Design the circuit board that is also the frame of a two-wheel robot; 3,000 a year, dry rooms. Zero is above mid-axle, nose to −y, sizes in mm.

- Axle below and gear shaft above need 1.6 between faces.
- M3 pillars: (0, −52.2), (±38.8, −27.5), (±32.2, 75.4).
- 2 mm screws: x ±11.5 and ±27.5 at y −6.5, 7.5, 43; also (±14.5, 61).
- 2 mm dowels: x ±19.5 at y 7.5, 43. Peg 2.8: (0, −10.6).
- Upright stops: 1.6 × 5 at (±29.7, 24.1); 7 × 1.6 at (0, 34.1).
- Strap 4.8 × 1.2, inner faces y 46.4 and 75.6; plugs 5.8 × 4.5 drop through ahead of it.
- Socket pins 0.5 square: x ±20, ±22, y 61. Switch at (−11.5, 76.4): pins 0.6 × 0.4, pitch 2; legs 1.1 wide at ±4.1.
- Two 0.8 supply conductors.
- Gear washers at x ±33.7; tyres, 38 across, from x ±41.9.
- 350 solder holes, 2.54 grid, ahead of y −14.
- Load 2.8 N between axle and caster (y 61).

The frame has to be a circuit board, so the only structural question is strength. With 2.8 N at the middle of the 61 mm span, the moment is 43 N mm. About 39 mm of width remains at the rear screw row, which gives at most 2.6 MPa in 1.6 mm FR4.

The outline follows the neighbours. It is 67.2 mm wide beside the gears, so the washers have 0.1 mm to its edge. Ears reach x ±42.5 and leave 2.1 mm outside the pillar holes. The nose is a 43 mm arc that holds 400 pads, with four pairs left out for the front pillar. The middle pairs at y −51.6 and −54.1 alone would be two too few: a metal pillar 5.5 mm across flats reaches at least 2.75 mm from its centre, and 3.18 mm at its corners. The 1.8 mm copper of middle pads at y −49.0 would start at 2.5 mm, and that of pads at (±3.81, −51.6) at 2.96 mm, so the pillar could bridge them. Both pairs are left out too, and the nearest copper starts at 3.36 mm.

Screw and dowel holes are 2.4 mm, because the dowels seat in the part below, not here. The two supply holes are 1 mm, like the pads' holes: plated holes vary by about ±0.08 mm, so one of 0.85 mm could finish at 0.77 mm and refuse its 0.8 mm conductor. The four socket holes are 0.9 mm: at 0.75 mm they could finish at 0.67 mm, and a 0.5 mm square pin is 0.71 mm across its corners. The stops' slots leave 0.2 mm on each broad face. Their ends are rounded at 0.5 mm for a 1 mm router. One 6.4 × 8 mm passage serves both plugs and strap, and a 6 mm notch holds the strap at the tail. The 5 × 7 mm window over the axle carries nothing.

The model, in CadQuery:

```python
"""Main board."""

import math
import cadquery as cq

SIDES = (1, -1)  # left, right
SCREW_HOLE = 2.4
MODULE = 0.5
SMALL_TEETH = 10
LARGE_TEETH = 50
CENTRES = MODULE * (SMALL_TEETH + LARGE_TEETH) / 2 + 0.05
MOTOR_FLATS = 15.1
CAN_L = 20
CAP_L = 5
TYRE_D = 38
AXLE_D = 3
CROSS_D = 2.5
BOARD_T = 1.6
BOARD_HALF = 33.6
NOSE_R = 43
NOSE_CENTRE = -17
EAR_X = 42.5
EAR_FRONT = -31
EAR_BACK = -26
EAR_ROOT = -33.5
SHOULDER = (36.6, -20.5)
SIDE_FRONT = -10.5
SIDE_BACK = 29
WAIST = (29.9, 51)
TAIL_HALF = 37.5
TAIL_FLARE = 75.5
TAIL_Y = 79
CORNER_R = 2
DECK_HOLE_D = 3.2  # for the kit's blank upper deck, which is not fitted
DECK_HOLES = [(0, -52.2), *[(s * x, y) for x, y in ((38.8, -27.5), (32.2, 75.4)) for s in SIDES]]
WINDOW = (5, 7)
ROUTER_R = 0.5
PEG_Y = -10.6
PEG_HOLE = 3
SCREW_INNER = 11.5
SCREW_OUTER = 27.5
ROW_Y = -6.5
FRONT_Y = 7.5
REAR_Y = 43
PAD_PITCH = 2.54
PAD_HOLE = 1
FIELD_Y = -16
FIELD_ROWS = (13, 13, 14, 14, 14, 14, 14, 14, 14, 14, 13, 12, 11, 10, 9, 7, 5)  # pads on each side of the middle
FIELD_GAPS = {0: 1, 13: 1, 14: 2, 15: 1}  # rows that lack pairs in the middle, and how many; the last three clear the front pillar
PLUS_PAD = (-19.5, -7.5)
MINUS_PAD = (-31.5, 11.7)
VIA_AT = (-2, 11)
VIA_HOLE = 0.8
LEAD_HOLE = 1
PASSAGE = (6.4, 8)  # passes the motors' plugs, and the tie at its rear end
AXLE_Z = TYRE_D / 2
BOARD_Z = AXLE_Z + AXLE_D / 2
DECK_Z = BOARD_Z + BOARD_T
CROSS_Z = DECK_Z + CROSS_D / 2
MOTOR_Z = DECK_Z + MOTOR_FLATS / 2
CROSS_Y = math.sqrt(CENTRES**2 - (CROSS_Z - AXLE_Z) ** 2)
MOTOR_Y = CROSS_Y + math.sqrt(CENTRES**2 - (MOTOR_Z - CROSS_Z) ** 2)
MOTOR_X = 28.7
BRACKET_X = (SCREW_INNER + SCREW_OUTER) / 2
STOP_T = 1.6
STOP_PLAY = 0.2  # at each end of a motor
STOP_CLEAR = 0.2  # in the board's slots
OUTER_STOP = (5, 2.2)  # width, and height over the board
OUTER_STOP_X = MOTOR_X + STOP_PLAY + STOP_T / 2
OUTER_STOP_Y = MOTOR_Y - 4
INNER_STOP = (2 * (MOTOR_X - CAN_L - CAP_L - STOP_PLAY), 4)  # length, and height over the board
INNER_STOP_Y = MOTOR_Y + 6  # beside the caps' bosses
HOLDER_Y = 61
CELL_D = 14.3
CELL_PITCH = 15
TIE_NOTCH = 6  # in the tail's edge
TIE_FRONT = HOLDER_Y - (CELL_PITCH + CELL_D) / 2
TIE_BACK = HOLDER_Y + (CELL_PITCH + CELL_D) / 2
CASTER_Y = HOLDER_Y
CASTER_SCREW_X = 14.5
SWITCH_AT = (-11.5, 76.4)
SWITCH_PINS = (-2, 0, 2)
SWITCH_LEGS = (-4.1, 4.1)
SWITCH_PIN_HOLE = 0.9
SWITCH_LEG_HOLE = 1.5
SOCKET_X = 21
SOCKET_Y = HOLDER_Y
PIN_PITCH = 2
PIN_X = (-PIN_PITCH / 2, PIN_PITCH / 2)
PIN_HOLE = 0.9


def corners(body, *points):
    """The upright edges of a board that lie nearest to these points."""
    return body.newObject([body.edges(cq.selectors.NearestToPointSelector((*p, BOARD_T / 2))).val() for p in points])


def field_pads():
    return [(s * (i + 0.5) * PAD_PITCH, FIELD_Y - row * PAD_PITCH)
            for row, count in enumerate(FIELD_ROWS) for i in range(FIELD_GAPS.get(row, 0), count) for s in SIDES]


def cradle_screws():
    return [(s * x, y) for y in (ROW_Y, FRONT_Y, REAR_Y) for s in SIDES for x in (SCREW_INNER, SCREW_OUTER)]


def caster_screws():
    return [(s * CASTER_SCREW_X, CASTER_Y) for s in SIDES]


def bracket_dowels():
    return [(s * BRACKET_X, y) for y in (FRONT_Y, REAR_Y) for s in SIDES]


def switch_holes(places):
    return [(SWITCH_AT[0] + x, SWITCH_AT[1]) for x in places]


def main_board_blank():
    """All that the router cuts: the edge, the window, the stops' slots, the passage and the tie's notch."""
    ear_root = (math.sqrt(NOSE_R**2 - (EAR_ROOT - NOSE_CENTRE) ** 2), EAR_ROOT)
    blank = (
        cq.Workplane("XY")
        .moveTo(-ear_root[0], EAR_ROOT)
        .threePointArc((0, NOSE_CENTRE - NOSE_R), ear_root)
        .lineTo(EAR_X, EAR_FRONT)
        .lineTo(EAR_X, EAR_BACK)
        .threePointArc(SHOULDER, (BOARD_HALF, SIDE_FRONT))
        .lineTo(BOARD_HALF, SIDE_BACK)
        .threePointArc(WAIST, (TAIL_HALF, TAIL_FLARE))
        .lineTo(TAIL_HALF, TAIL_Y)
        .lineTo(-TAIL_HALF, TAIL_Y)
        .lineTo(-TAIL_HALF, TAIL_FLARE)
        .threePointArc((-WAIST[0], WAIST[1]), (-BOARD_HALF, SIDE_BACK))
        .lineTo(-BOARD_HALF, SIDE_FRONT)
        .threePointArc((-SHOULDER[0], SHOULDER[1]), (-EAR_X, EAR_BACK))
        .lineTo(-EAR_X, EAR_FRONT)
        .close()
        .extrude(BOARD_T)
    )
    blank = corners(blank, *[(s * x, y) for x, y in ((EAR_X, EAR_FRONT), (TAIL_HALF, TAIL_Y), (TAIL_HALF, TAIL_FLARE)) for s in SIDES]).fillet(CORNER_R)
    blank = corners(blank, *[(s * x, y) for x, y in (ear_root, (EAR_X, EAR_BACK)) for s in SIDES]).fillet(CORNER_R / 2)
    for width, height, places in (
        (*WINDOW, [(0, 0)]),
        (STOP_T + 2 * STOP_CLEAR, OUTER_STOP[0] + 2 * ROUTER_R, [(s * OUTER_STOP_X, OUTER_STOP_Y) for s in SIDES]),
        (INNER_STOP[0] + 2 * ROUTER_R, STOP_T + 2 * STOP_CLEAR, [(0, INNER_STOP_Y)]),
        (*PASSAGE, [(0, TIE_FRONT - PASSAGE[1] / 2)]),
        (TIE_NOTCH, 2 * (TAIL_Y - TIE_BACK), [(0, TAIL_Y)]),
    ):
        opening = cq.Sketch().rect(width, height).vertices().fillet(ROUTER_R)
        blank = blank.cut(cq.Workplane("XY").pushPoints(places).placeSketch(opening).extrude(BOARD_T))
    return blank


def main_board_holes():
    """Unplated holes by diameter."""
    return [(SCREW_HOLE, cradle_screws() + caster_screws() + bracket_dowels()), (DECK_HOLE_D, DECK_HOLES), (PEG_HOLE, [(0, PEG_Y)])]


plated = [(PAD_HOLE, field_pads()), (LEAD_HOLE, (PLUS_PAD, MINUS_PAD)), (VIA_HOLE, [VIA_AT]),
          (PIN_HOLE, [(s * SOCKET_X + x, SOCKET_Y) for s in SIDES for x in PIN_X]),
          (SWITCH_PIN_HOLE, switch_holes(SWITCH_PINS)), (SWITCH_LEG_HOLE, switch_holes(SWITCH_LEGS))]
board = main_board_blank()
for diameter, places in main_board_holes() + plated:
    board = board.cut(cq.Workplane("XY").pushPoints(places).circle(diameter / 2).extrude(BOARD_T))

result = board
```
